If the main latch on a drone's folding arm is left open, a small sprung bolt must still keep the arm from swinging. It slides in a 6 mm bore in the fixed half of the joint, and drops 5 mm into a 6.2 mm hole in the moving half, between 5 and 10 mm from the pivot's axis. Measured from the bolt's nose, the hand knob's M3 thread enters from the side at 17 mm. The bore's floor is 38.5 mm behind the nose, and the spring between needs 16.5 mm; it presses with 4 N, and with 10 N when the bolt is drawn. The motor's peak torque of 3.7 N m tries to turn the arm. The bolt is worked by hand at every set-up, outdoors and in rain. The yearly need is 400.

The motor's torque acts on the bolt at about 7.5 mm from the pivot, so the side load is 3.7 / 0.0075 = 490 N. Over a 5.9 mm round that is 18 MPa of shear, so wear and rust matter more than strength. I use 420 stainless, which can be hardened and resists rain.

The bolt is parted from ground bar. At 5.9 mm it has 0.1 mm of play in its bore and 0.3 mm in the hole it drops into, so it finds its way in under 4 N. It is 22 mm long: 38.5 mm to the bore's floor, less 16.5 mm for the spring. A 0.5 mm chamfer on the nose leads it in. The M3 cross hole for the knob goes right through at 17 mm and is tapped before hardening.

The model, in CadQuery:

```python
"""Lock bolt. Its nose lies on z = 0."""

import cadquery as cq

LEAD_IN = 0.5
BOLT_D = 6
BOLT_PLAY = 0.1
BOLT_L = 22
BOLT_KNOB = 17

radius = (BOLT_D - BOLT_PLAY) / 2
bolt = cq.Workplane("XY").circle(radius).extrude(BOLT_L).faces("<Z").edges().chamfer(LEAD_IN)
knob_hole = (
    cq.Workplane("XZ", origin=(0, 0, BOLT_KNOB))
    .circle(1.5)  # M3
    .extrude(BOLT_D, both=True)
)

result = bolt.cut(knob_hole)
```
